Between the middle and end joints of a soft gripper finger, which are 23 mm apart, sits a short segment that joins two flexible folds and touches the specimen. Measure from the middle joint along the finger.

The first fold's core ends at 11.5 mm and the second's begins at 13.5 mm. Both are 9.6 x 9.2 mm and end in heads 13 x 6 x 1.5 mm. The folds need the room before 6.5 mm and beyond 21.5 mm to bend. Two oval tubes, 7.6 x 2.7 mm and 3.6 mm apart, run right through. The one nearer the back bends at 17.5 mm radius up to 12.3 mm, and at 20 mm radius from 13.7 mm. A grip pulls the folds apart with up to 11 N. The segment lives in sea water, and 40 are made a year.

Almost all of this segment is a joint between two others, so it is poured over them: soft polyurethane rubber in a two-part mould, which bonds to the folds and the tubes and costs little at 40 a year.

On the centreline it runs from 7.4 to 20.1 mm, which leaves the folds their room. That laps the first core by 4.1 mm and the second by 6.6 mm. The two heads are buried back to back with 2 mm of rubber between them, and each has rubber behind its shoulders, so a pull is carried by shape as well as by bond.

The section is up to 23 mm wide and 21.6 mm thick, and thins to 17 mm toward the fingertip. About 5 mm of rubber covers the heads at the sides. A 1.1 mm seam ridge runs along each side.

The part in build123d (millimetres):

```python
"""Middle phalanx.

The origin is the knuckle axis, and the finger is drawn curled; x points to the middle of the gripper's base, z up.
The middle joint lies at x -18.3, z 34.5, and from there the segment runs toward the end joint at 48 degrees above x.
The tubes hold two metal plates: the flexor, nearer the back, curls the finger, and the extensor opens it.
"""

import math
from functools import cache
from build123d import *

SEGMENTS = (39.02, 23.03, 17.95)  # knuckle to middle joint, to end joint, to the pad
FLEXION = (62, 70, 50)  # how far each zone is curled as drawn
PLATE_ROOT = 5
PLATE_SPACING = 3.6  # flexor to extensor
BEND_RADII = (15, 17.5, 20)  # of the flexor; at full curl neither plate is strained over 4 %
TUBE_BORE_W, TUBE_BORE_H, TUBE_WALL = 7, 2.1, 0.3  # gauge 4 sleeving, held oval by a mandrel while the rubber is cast
CORE_W, CORE_H, CORE_R, CORE_BACK = 9.6, 9.2, 2.5, -3.3  # the rubber round the tubes in a fold; its back lies so far behind the flexor
MIDDLE_CORE, END_CORE = ((0, 24), (1, 11.5)), ((1, 13.5), (2, 11))  # link and distance along it at which each fold ends inside a phalanx
CORE_HEAD = (13, 6, 1.5)  # across, high, long: it keys that end into the phalanx
TUBE_MOUTH, ROOT_FACE = 4, 5.5  # from the knuckle, along the first link
TUBE_END = 27.5  # from the end joint
MIDDLE_PHALANX = [(-23.7, 48.7, -7.6, 35.1, 11.2), (-20, 51.8, -4.8, 36.5, 11.6), (-16.3, 54.5, -2.3, 38.6, 11.6), (-13.3, 56.4, -0.6, 40.8, 11.3), (-10.6, 56, 0.6, 43.1, 10.6)]
SEAM = [(-2.6, 2.4, 13.2), (-5.7, 8, 13.2), (-8.7, 13.6, 13.2), (-11.5, 19.9, 13.2), (-14.2, 26.1, 12.9), (-16.4, 31.4, 12.5), (-16.9, 36.9, 12.3), (-15.8, 41.4, 12.2),
        (-12.6, 45.9, 12.2), (-8.7, 50.6, 11.8), (-4.3, 53.9, 11.3), (1.5, 55.6, 11.4), (8, 55.5, 11.8), (15, 55.2, 11.7), (20.5, 54.9, 10.7), (24.6, 54.6, 8.8), (27.1, 54.1, 5.8), (28.4, 53.6, 2.4)]
SEAM_W = 1.1
OVAL = 2.3  # how full a section is: 2 would be an ellipse
CORNER_R = 2  # of the core heads


def point(x, z):
    return Vector(x, 0, z)


def heading(angle):
    return point(math.cos(math.radians(angle)), math.sin(math.radians(angle)))


def palmward(angle):
    return heading(angle - 90)


HEADINGS = [180 - sum(FLEXION[:k]) for k in range(4)]  # root and the three links
AXES = [sum((heading(a) * s for a, s in zip(HEADINGS[1:k + 1], SEGMENTS)), Vector()) for k in range(3)]


def across(at, angle):
    """The plane square to a link at a point of it: x runs across the finger, y to its palm."""
    return Plane(at, x_dir=(0, -1, 0), z_dir=heading(angle))


def on_link(link, along, off=0):
    return AXES[link] + heading(HEADINGS[link + 1]) * along + palmward(HEADINGS[link + 1]) * off


def mitre(k, off):
    return AXES[k] + palmward(HEADINGS[k] - FLEXION[k] / 2) * (off / math.cos(math.radians(FLEXION[k] / 2)))


def course(off, start, end):
    """Corners and radii of the line that runs off to the palm side of the flexor, from the first link to the last."""
    return [on_link(0, start, off), mitre(1, off), mitre(2, off), on_link(2, end, off)], [r - off for r in BEND_RADII[1:]]


def bent_line(corners, radii):
    """Straights and arcs through the corners; every bend turns toward the palm."""
    edges, last = [], corners[0]
    for before, corner, after, radius in zip(corners, corners[1:], corners[2:], radii):
        way_in, way_out = (corner - before).normalized(), (after - corner).normalized()
        tangent = radius * math.tan(math.radians(way_in.get_angle(way_out) / 2))
        edges += [Edge.make_line(last, corner - way_in * tangent), Edge.make_tangent_arc(corner - way_in * tangent, way_in, last := corner + way_out * tangent)]
    return Wire([*edges, Edge.make_line(last, corners[-1])])


def root_end(off):
    return mitre(0, off) + point(BEND_RADII[0] * math.tan(math.radians(FLEXION[0] / 2)) + PLATE_ROOT, 0)


def channel(off, end):
    """The line from a plate's root, round all three bends, to a place on the last link."""
    corners, radii = course(off, 0, end)
    return bent_line([root_end(off), mitre(0, off), *corners[1:]], [BEND_RADII[0], *radii])


def prism(corners, half=20):
    """A side outline, drawn right through the finger."""
    face = Face(Wire.make_polygon([c - Vector(0, half, 0) for c in corners]))
    return Solid.extrude(face, (0, 2 * half, 0))


@cache
def tube_room(off, wall=TUBE_WALL):
    line = channel(off, TUBE_END)
    with BuildPart() as room:
        with BuildSketch(across(line @ 0, HEADINGS[0])):
            SlotOverall(TUBE_BORE_W + 2 * wall, TUBE_BORE_H + 2 * wall)
        sweep(path=line)
        split(bisect_by=across(on_link(0, TUBE_MOUTH), HEADINGS[1]))
    return room.part


@cache
def core_room(start, end):
    """A fold's core between two places, each (link, distance along it), with a head at each end."""
    line = bent_line(*course(CORE_BACK + CORE_H / 2, ROOT_FACE, TUBE_END))
    ends = [line.param_at_point(line.closest_points(on_link(*place, CORE_BACK + CORE_H / 2))[0]) for place in (start, end)]
    with BuildPart() as room:
        with BuildSketch(Plane(line @ ends[0], x_dir=(0, -1, 0), z_dir=line % ends[0])):
            RectangleRounded(CORE_W, CORE_H, CORE_R)
        sweep(path=line.trim(*ends))
        for at, way in zip(ends, (1, -1)):
            with BuildSketch(Plane(line @ at, x_dir=(0, -1, 0), z_dir=line % at)):
                RectangleRounded(*CORE_HEAD[:2], CORNER_R)
            extrude(amount=way * CORE_HEAD[2])
    return room.part


def oval(a, b, half, widest):
    """A closed section from a to b in the side view, and half wide to the front and to the rear."""
    points = []
    for k in range(16):
        c, s = math.cos(k * math.pi / 8), math.sin(k * math.pi / 8)
        reach = (abs(c) ** OVAL + abs(s) ** OVAL) ** (-1 / OVAL)
        points.append(a + (b - a) * (widest + reach * s * (1 - widest if s > 0 else widest)) + Vector(0, half * reach * c, 0))
    return Face(Wire([Edge.make_spline(points, periodic=True, parameters=list(range(17)))]))


def flesh(stations, widest=0.47):
    """Evenly spaced sections on two smooth rails, one along the back and one along the palm."""
    back, palm = [Edge.make_spline([Vector(s[k], s[4], s[k + 1]) for s in stations]) for k in (0, 2)]
    count = 2 * len(stations) - 1
    pairs = [(back @ (k / (count - 1)), palm @ (k / (count - 1))) for k in range(count)]
    return [oval(point(a.X, a.Z), point(b.X, b.Z), (a.Y + b.Y) / 2, widest) for a, b in pairs]


def seam(first, last):
    """Sections of the mould seam, a thin web that stands out at both sides and bridges the grooves."""
    sections = []
    for k in range(first, last + 1):
        (x, z, half), before, after = SEAM[k], SEAM[max(k - 1, 0)], SEAM[min(k + 1, len(SEAM) - 1)]
        with BuildSketch(across(point(x, z), math.degrees(math.atan2(after[1] - before[1], after[0] - before[0]))), mode=Mode.PRIVATE) as web:
            SlotOverall(2 * half, SEAM_W)
        sections.append(web.sketch.face())
    return sections


def between(before, after, gap=0):
    """The room between two end faces, a gap short of each."""
    (a, b), (c, d) = [(point(*s[:2]), point(*s[2:4])) for s in (before, after)]
    first, last = [(palm - back).normalized().cross(Vector(0, 1, 0)) * gap for back, palm in ((a, b), (c, d))]
    return prism([a + (a - b) * 0.5 + first, b + (b - a) * 0.03 + first, d + (d - c) * 0.03 - last, c + (c - d) * 0.5 - last])


def tubes():
    return [tube_room(off) for off in (0, PLATE_SPACING)]


@cache
def make_middle_skin():
    inside = [core_room(*MIDDLE_CORE), core_room(*END_CORE), *tubes()]
    web = seam(7, 10)
    with BuildPart() as skin:
        loft(web)
        add(between(MIDDLE_PHALANX[0], MIDDLE_PHALANX[-1]), mode=Mode.INTERSECT)
        loft(flesh(MIDDLE_PHALANX))
        add(inside, mode=Mode.SUBTRACT)
    return skin.part


result = make_middle_skin()
```
